Spatter and dust must be kept off the guide rails of a robot track while the carriage passes underneath the shield. Each shield spans half the track: 240 a year.

Datum: x outwards from the track's centre plane, z from the floor, y from the end plate's inner face.

- Supports: level faces at z = 381, near the end plate and at the track's middle (y = 1,735). Each has two M5 threads at x = 415 and 445; the pairs are at y = 22 and 1,713.
- The middle support's outer face is at x = 468.
- The beam's top is at z = 220, its outer face at x = 462.
- The carriage's edge runs at x = 458, its deck at z = 337, with oil tubes 4 mm high on it.
- A setting pin, 8 mm in diameter, is dropped in at x = 385.
- A tank on the carriage passes above, at z = 395.

The shield has only two supports, 1.7 m apart, so its shape has to make it stiff. I fold it from 2 mm S235 sheet: a flat top, a deep outer skirt and a short inner lip. Laser cutting and two bends need no tooling.

The skirt is 168 mm deep and ends at z = 215, just below the beam's top, so spatter from the side cannot reach the rail. It lies against the outer face of the middle support and passes the carriage with 10 mm to spare.

The inner lip stands at x = 392, 3 mm clear of the setting pin. It is 15 mm deep, which stiffens the free edge and still leaves 31 mm above the deck for the oil tubes.

The top is at z = 383, 12 mm under the passing tank. A length of 1,733 mm leaves 1 mm at each end. The holes are 6.6 mm for M5 screws, to take up tolerance over the long span.

CAD program (build123d, mm):

```python
"""Rail cover. Its origin is on the top face, midway between the four holes: x = 430, y = 867.5, z = 383 from the brief's datum."""

from build123d import *

LENGTH = 3500
END_T = 15
COVER_T = 2
COVER_R = 3
COVER_IN = 392
COVER_OUT = 470
COVER_LIP = 15
COVER_SKIRT, COVER_GAP = 168, 2
COVER_L = LENGTH / 2 - END_T - COVER_GAP
COVER_SCREW_X, COVER_SCREW_PITCH, COVER_SCREW_END = 430, 30, 21
METRIC = {4: (0.7, 4.5, 8, 7, 3), 5: (0.8, 5.5, 10, 8.5, 4), 6: (1, 6.6, 11, 10, 5), 8: (1.25, 9, 15, 13, 6), 10: (1.5, 11, 18, 16, 8),
          12: (1.75, 13.5, 20, 18, 10), 16: (2, 17.5, 26, 24, 14), 20: (2.5, 22, 33, 30, 17), 24: (3, 26, 40, 36, 19)}
PITCH, CLEAR, COUNTERBORE, HEAD_D, KEY = ({d: row[k] for d, row in METRIC.items()} for k in range(5))


def row(count, pitch, middle=0):
    return [middle + (k - (count - 1) / 2) * pitch for k in range(count)]


def grid(x_pitch, y_pitch, x_count=2, y_count=2, at=(0, 0)):
    return [(x, y) for y in row(y_count, y_pitch, at[1]) for x in row(x_count, x_pitch, at[0])]


def contour(corners, plane=Plane.XY):
    """A sketch through corners (x, y) or (x, y, radius)."""
    with BuildSketch() as sketch:
        with BuildLine():
            Polyline(*[c[:2] for c in corners], close=True)
        make_face()
        for x, y, *radius in corners:
            if radius and radius[0]:
                fillet(sketch.vertices().sort_by_distance((x, y, 0))[0], radius[0])
    return plane * sketch.sketch


def folded(path, t, r):
    """The corners of a sheet's section: path is its middle line, with square bends of inner radius r."""
    ways = [Vector(b[0] - a[0], b[1] - a[1]).normalized() for a, b in zip(path, path[1:])]
    faces = {1: [], -1: []}
    for k, (x, y) in enumerate(path):
        before, after = ways[max(k - 1, 0)], ways[min(k, len(ways) - 1)]
        turn = round(before.cross(after).Z)
        way = before + after if turn else after
        for side, corners in faces.items():
            corners.append((x - side * way.Y * t / 2, y + side * way.X * t / 2, turn and (r if turn == side else r + t)))
    return faces[-1] + faces[1][::-1]


COVER_PATH = [(COVER_IN - COVER_SCREW_X + COVER_T / 2, -COVER_LIP), (COVER_IN - COVER_SCREW_X + COVER_T / 2, -COVER_T / 2),
              (COVER_OUT - COVER_SCREW_X - COVER_T / 2, -COVER_T / 2), (COVER_OUT - COVER_SCREW_X - COVER_T / 2, -COVER_SKIRT)]
COVER_HOLES = grid(COVER_SCREW_PITCH, COVER_L - 2 * COVER_SCREW_END)

with BuildPart() as part:
    extrude(contour(folded(COVER_PATH, COVER_T, COVER_R), Plane.XZ), COVER_L / 2, both=True)
    with Locations(*COVER_HOLES):
        Hole(CLEAR[6] / 2)

result = part.part
```
